A small gearmotor sets a mower's cutting height by turning this part, which moves a nut along its axis. 30,000 are needed a year.

Heights are from the lower seat's face.

- Lower seat: plastic, with a hole 4.2 mm across and 8 mm deep.
- Upper plate: from 62 to 65 mm, with a 4.2 mm hole.
- Gear: plastic, hub from 66 to 72.2 mm, to be pressed on. Its bore is 3.92 mm with a flat 1.5 mm from the axis. A push-on clip for a 4 mm shaft sits on top of the hub and keeps it there.
- Nut: brass, M6 x 1, 12.7 mm long. Its top travels from 21.5 to 61.5 mm.
- Thrust is 120 N, or 240 N at a stall, either way. Torque is 0.14 N·m at about 200 rpm.
- The nut must stay put with the power off.
- Greased, inside a sealed housing that may be damp, 0 to 50 °C.

The nut fixes the thread at M6 x 1. Its lead angle is about 3.4°, and friction of 0.15 already gives 8.5°, so the load can't turn it back.

At this volume I form the part from stainless wire: both journals are extruded, the thread is rolled, and only the flat is milled. Rolling also leaves a smooth flank for the brass nut.

The screw is 81 mm long. Its thread runs 61.7 mm between two shoulders, which leaves 0.3 mm of end play under the upper plate. Each shoulder takes thrust one way, so no thrust bearing or collar is needed. The thread runs out through the shoulders' faces and leaves about 8.6 mm² of each to bear, so at a stall a shoulder presses on its seat with 240 N over 8.6 mm², or 28 MPa. The lower journal is 7 mm long and stays 1 mm off the bottom of its hole. The flat is 8 mm long: 6.2 mm for the gear's hub, and 1.8 mm above it where the clip goes on.

CAD program (CadQuery, mm):

```python
"""Lead screw, upright on the z axis; the lower seat's face, from which the brief measures heights, is at z = 119."""

import cadquery as cq

SOCKET_Z = 119
BRIDGE_Z = 181
LEAD_D = 6
JOURNAL_D = 4
GEAR_Z = (187, 193)


r, j, end = LEAD_D / 2, JOURNAL_D / 2, GEAR_Z[1]
screw = (
    cq.Workplane("XZ")
    .polyline([
        (0, SOCKET_Z - 7),
        (j - 0.3, SOCKET_Z - 7),
        (j, SOCKET_Z - 6.7),
        (j, SOCKET_Z),
        (r, SOCKET_Z),
        (r, BRIDGE_Z - 0.3),
        (j, BRIDGE_Z - 0.3),
        (j, end - 0.3),
        (j - 0.3, end),
        (0, end),
    ])
    .close()
    .revolve(360, (0, 0, 0), (0, 1, 0))
)
flat = cq.Workplane("XY", origin=(j - 0.5, -r, end - 8)).box(r - j + 0.5, 2 * r, 8, centered=False)

result = screw.cut(flat)
```
